Between each coil and the stator iron of a 200 V motor we need an insulating lining. One slot takes one lining; there are twelve slots a motor, so 120,000 a year.

Take the motor axis as origin and the slot's centreline as y. The slot wall runs through (±1.5, 42.4), (±6.4, 43.3), (±9.1, 53.5) and (0, 55.9), with 0.5 radii at the neck and root corners. The iron is 100 long. At both ends a plastic saddle 3 high continues each tooth.

Coils are wound in place by a needle up to 2.5 wide, which comes in through the 3 wide mouth and travels the full slot. Nothing may stand in that lane. The lining goes in from one end before winding and is then trapped by the coils. The winding runs at about 115 °C.

The shape is constant along the slot, so a PET profile cut to length does the job without folding. PET suits 115 °C but ages above about 130 °C, which limits any later uprating.

A 0.55 wall makes the profile stiff enough to push in from the end and keep its shape while the needle passes. It costs 1.1 of coil room across each tooth. The outside follows the slot wall, with bends of 0.85 outside and 0.3 inside.

The two free edges fold behind the tooth tips, so the coil cannot touch the iron there. They stop 3.4 apart, 0.2 back from each side of the mouth, where the needle cannot catch them.

Its length is 104. The 2 that stands out at each end lies beside the 3 high saddle and covers the sharp edge of the iron.

The part in CadQuery (millimetres):

```python
"""Slot liner."""

from math import cos, radians, sin
import cadquery as cq

STACK = 100
TEETH, STATOR_BORE = 12, 82
HALF_SLOT = 180 / TEETH
TOOTH_WIDTH = 10
TOOTH_NECK = 43.5
TOOTH_ROOT = 54
TIP_HEIGHT = 1.4
SLOT_MOUTH = 3
LINER, LINER_BEND, LINER_OVERHANG, LINER_SETBACK = 0.55, 0.3, 2, 0.2
NEEDLE_LANE = SLOT_MOUTH  # stays free for the winder's needle, from the bore to the floor of each slot


def polar(r, degrees):
    return r * cos(radians(degrees)), r * sin(radians(degrees))


def rotated(point, degrees):
    c, s = polar(1, degrees)
    return point[0] * c - point[1] * s, point[0] * s + point[1] * c


TIP_CORNER = rotated((-SLOT_MOUTH / 2, STATOR_BORE / 2 + TIP_HEIGHT), -HALF_SLOT)
SLOT_FLANK = [rotated(p, HALF_SLOT) for p in (TIP_CORNER, (TOOTH_WIDTH / 2, TOOTH_NECK), (TOOTH_WIDTH / 2, TOOTH_ROOT))]
SLOT_WALL = SLOT_FLANK + [(0, TOOTH_ROOT / cos(radians(HALF_SLOT)))] + [(-x, y) for x, y in SLOT_FLANK[::-1]]

liner = (
    cq.Workplane("XY")
    .polyline(SLOT_WALL)
    .close()
    .extrude(STACK + 2 * LINER_OVERHANG)
    .edges("|Z and (not <Y)")
    .fillet(LINER_BEND + LINER)
    .faces("|Z")
    .shell(-LINER)
)

# Both edges lie behind the tooth tips, out of the needle's way
mouth = (
    cq.Workplane("XY")
    .center(0, STATOR_BORE / 2 + TIP_HEIGHT)
    .rect(NEEDLE_LANE + 2 * LINER_SETBACK, 2 * TIP_HEIGHT)
    .extrude(STACK + 2 * LINER_OVERHANG)
)

result = liner.cut(mouth)
```
